Two of these carry an oil-filled transformer of 1360 kg on its plinth. The tank is 444 mm wide. Its underside, flat over 424 mm between rounded edges, lies across the middle of the part, 40 mm above the plinth. On each side of the tank a steel gusset stands on the part and reaches 45 mm outward.

From the middle, the plinth's M12 anchors are at 330 mm each way. Transport rollers need a 20 mm hole at 372 mm each way. The cooling fins hang over the part, 150 mm above its top, and reach out to 398 mm; stay within them.

A plinth is seldom flat. Assume that it touches only near the anchors, so that each end bears a quarter of the weight. The site is outdoors, from -25 to 40 °C, for 25 years. We need 800 a year.

The part must hold the tank 40 mm up and reach well past it to the anchors. I bend it from 4.76 mm S235 as a channel with its open side down, 80 wide, 40 high and 790 long. The flat top takes the tank's welds and the anchors, and the two flanges stand on the plinth.

The flanges are notched at the anchors but bear again beyond them, so the worst contact is the part's end, 395 mm out. There 1360 x 9.81 / 4 = 3.3 kN acts 395 - 212 = 183 mm outside the tank's flat underside. Without the gusset's help that is 610 N m, or about 165 MPa on a section modulus of 3.7 cm³. At a notch's inner end, 84 mm from the contact, 281 N m on the 1.7 cm³ left there gives as much. S235 yields at 235 MPa, so both hold. A flat strip of the same width and thickness has 0.3 cm³ and would fold. Further in, the tank's floor stiffens the channel.

The anchor holes are 14 mm and the roller holes 20. Each flange has two notches, 13 high and 52 wide, at the anchors. Laser and press brake need no tooling of their own.

The part in CadQuery (millimetres):

```python
"""Skid."""

import cadquery as cq

SKID_L, SKID_W, SKID_H, SKID_T = 790, 80, 40, 4.76
GAUGE, ANCHOR_HOLE = 660, 14  # mounting square
ROLLER_X, ROLLER_HOLE = 372, 20
NOTCH_X, NOTCH_W, NOTCH_H, NOTCH_ANGLE = 332, 52, 13, 70
BEND_R = 5

inside = (
    cq.Workplane("XY")
    .box(SKID_L, SKID_W - 2 * SKID_T, SKID_H - SKID_T, centered=(True, True, False))
    .edges("|X and >Z")
    .fillet(BEND_R)
)

notches = (
    cq.Workplane("XZ")
    .placeSketch(
        cq.Sketch()
        .push([(-NOTCH_X, NOTCH_H / 2), (NOTCH_X, NOTCH_H / 2)])
        .trapezoid(NOTCH_W, NOTCH_H, NOTCH_ANGLE)
    )
    .extrude(SKID_W, both=True)
)

result = (
    cq.Workplane("XY")
    .box(SKID_L, SKID_W, SKID_H, centered=(True, True, False))
    .edges("|X and >Z")
    .fillet(BEND_R + SKID_T)
    .cut(inside)
    .cut(notches)
    .faces(">Z")
    .workplane(origin=(0, 0, SKID_H))
    .pushPoints([(-GAUGE / 2, 0), (GAUGE / 2, 0)])
    .hole(ANCHOR_HOLE)
    .faces(">Z")
    .workplane(origin=(0, 0, SKID_H))
    .pushPoints([(-ROLLER_X, 0), (ROLLER_X, 0)])
    .hole(ROLLER_HOLE)
)
```
